Closes one end of the seat for a battery bay's lid, in a welded steel vehicle frame. Datum: middle of the bay, top of the deck; x runs along the bay.

- Deck plates, 7.94 mm thick, lie on both sides; their edges are at y = ±183.65.
- A cabinet wall stands across the end, with faces at x = 751 and 755.76, and needs a footing.
- The lid's gasket lies on the deck's top; its opening ends at x = 650, its outside at x = 670.
- One M5 lid screw at x = 660, y = 0 reaches 5.7 mm below the top.
- The battery lifts straight out; its eyes reach x = 636.
- Cables rise out of the bay from x = 765 outward.
- Load: gasket pressure and the wall's weight.
- Dust and coolant mist.
- 100 a year.

The gasket needs one flat face all round, so this plate must lie flush with the decks. Cutting it from the same 7.94 mm S235 does that without shims, and gives the M5 screw its full 5.7 mm of thread.

It is a plain laser-cut rectangle, 105.76 x 367.3 mm. The inner edge is at x = 650, in line with the gasket's opening, and leaves 14 mm to the battery's eyes. The outer edge stops at x = 755.76, the far face of the wall: the wall stands on it over its whole thickness, and the cables beyond have a clear way up. Both short ends are welded to the decks over their whole length, which keeps the mist out. The gasket crosses these seams between x = 650 and 670, so they are ground flush on top.

Welding moves the plate a little, so the one hole is tapped afterwards, on the finished frame, where it must match the lid.

The model, in build123d:

```python
"""Bay rim. Lies between the decks under an inner wall, so that the lid's gasket has a seat all round.
Here z = 0 is the plate's underside; the top of the deck is at z = 7.94."""

from build123d import *

WALL = 4.76
PLATE = 6.35
DECK_T = 7.94
TOWER_X = 751
BAY_Y = 190
CABINET_X = TOWER_X + WALL
BAY_INSIDE = BAY_Y - PLATE
OPENING_LAP = 20
RIM_X = 650  # the plates that close the lid's seat at both ends
RIM_SCREW_X = RIM_X + OPENING_LAP / 2
CUT = Mode.SUBTRACT


def rod(diameter, z0, z1, spots=((0, 0),), plane=Plane.XY, mode=Mode.ADD):
    with Locations(*(plane * Pos(x, y, (z0 + z1) / 2) for x, y in spots)):
        Cylinder(diameter / 2, abs(z1 - z0), mode=mode)


def drill(diameter, z0, z1, spots=((0, 0),), plane=Plane.XY):
    rod(diameter, z0, z1, spots, plane, CUT)


def block(x0, x1, y0, y1, z0, z1, radius=0, mode=Mode.ADD):
    with BuildSketch(Plane.XY.offset(z0)) as plan:
        with Locations(((x0 + x1) / 2, (y0 + y1) / 2)):
            RectangleRounded(x1 - x0, y1 - y0, radius) if radius else Rectangle(x1 - x0, y1 - y0)
    extrude(plan.sketch, z1 - z0, mode=mode)


with BuildPart() as rim:
    block(RIM_X, CABINET_X, -BAY_INSIDE, BAY_INSIDE, 0, DECK_T)
    drill(5, 0, DECK_T, [(RIM_SCREW_X, 0)])

result = rim.part
```
